The discharge conveyor of a palletizer ends in two open rails with chain sprockets inside. We need whatever closes that end, where the fork truck and its driver come close.

Heights are from the drive shaft, which lies 272 mm above the floor. The rails are 200 mm wide, centred 405 mm either side of the middle, and reach from -100 to +32. They end in one plane, 80 mm in front of the shaft. The chains' tops run at +58. A 5 mm guard strip on each rail, from +32 to +37, is welded to the new part's inner side.

Forks come in just above the chains, so stay below +70. A pallet that overruns may push with 1.84 kN on each side, through a runner 100 mm wide.

Hosed daily. One per machine, 12 a year.

One flat sheet across both rails closes the two openings and ties the rail ends together. It is 1,010 x 184 mm, laser-cut from 4 mm stainless 304 and welded on. Its width matches the rails' outer edges.

The top edge stands at +62. That hides the chains' turn from the front and leaves a lip 4 mm above them, still 8 mm under the forks' limit. The lower edge is at -122, so it covers the rails' feet by 22 mm and stays 150 mm above the floor for hosing.

The lip settles the thickness. A runner pushes about 23 mm above the guard strip: 1.84 kN x 23 mm = 42 N m. On 100 x 4² / 6 = 267 mm³ that is 159 MPa, below the yield of 215. At 3 mm it would be 282 MPa, and the lip would bend.

The corners are rounded to 4 mm.

The part in build123d (millimetres):

```python
"""End plate."""

from build123d import *

Z = Vector(0, 0, 1)
STRAND_X = 405
RAIL_W = 200
END_PLATE_TOP, END_PLATE_FOOT, END_PLATE_T = 62, -122, 4


def corners(x0, x1, y0, y1):
    return [(x0, y0), (x1, y0), (x1, y1), (x0, y1)]


def flat_plate(outline, t, holes=(), slots=(), corner=0):
    """holes: (x, y, diameter); slots: (from, to, width)."""
    with BuildPart() as part:
        with BuildSketch() as sketch:
            Polygon(*outline, align=None)
            if corner:
                fillet(sketch.vertices(), corner)
            for x, y, d in holes:
                with Locations((x, y)):
                    Circle(d / 2, mode=Mode.SUBTRACT)
            for a, b, width in slots:
                SlotCenterPoint((Vector(a) + Vector(b)) / 2, b, width, mode=Mode.SUBTRACT)
        extrude(amount=t, dir=Z)
    return part.part


half = STRAND_X + RAIL_W / 2

result = flat_plate(corners(-half, half, END_PLATE_FOOT, END_PLATE_TOP), END_PLATE_T, corner=4)
```
